The status lamp of a toy quadcopter sits on a circuit board inside the body and shines forward. This part brings its light to the front panel, where the pilot sees it from a distance and from the side.

Datum: the panel's inner face, on the axis of the lamp hole.
- Panel: 1.0 mm thick, with a plain hole of 2.6 mm.
- Board edge: 4.0 mm behind the inner face. The lamp is on the board's top, close to the hole's axis.
- The part goes in from inside, must not push out through the panel and must not touch the board.
- No load. Dry use. 50,000 a year.

Clear acrylic carries the light and moulds cleanly at this size. The front is 2.54 mm across, a close fit in the 2.6 mm hole, and it ends 0.1 mm behind the panel's face, where it is less likely to be scratched. Its edge is rounded by 0.85 mm, so the light spreads to the side as well as forward.

A flange of 4.2 mm, 1 mm thick, sits on the panel's inner face. It sets the depth, stops the pipe from going through and gives the glue an area away from the light's path.

Behind it a tail just over 2 mm thick reaches back to 3.6 mm. That is as near to the lamp as I dare go, with 0.4 mm left before the board's edge. The mould parts at the flange, and the gate is on its rim, so neither end of the pipe carries a gate mark.

The model, in CadQuery:

```python
"""Light pipe. z = 0 is the inner face of the front panel."""

import cadquery as cq

THIN = 1.0
LAMP_D = 2.6
PIPE_FLANGE_D = 4.2

r = LAMP_D / 2 - 0.03
pipe = (
    cq.Workplane("XZ")
    .moveTo(0, 0.9)
    .lineTo(r - (0.9 - 0.05), 0.9)
    .tangentArcPoint((r, 0.05), relative=False)
    .lineTo(r, 0)
    .lineTo(PIPE_FLANGE_D / 2, 0)
    .lineTo(PIPE_FLANGE_D / 2, -THIN)
    .lineTo(1.1, -THIN)
    .lineTo(1.05, -3.6)
    .lineTo(0, -3.6)
    .close()
    .revolve(360, (0, 0), (0, 1))
)

result = pipe
```
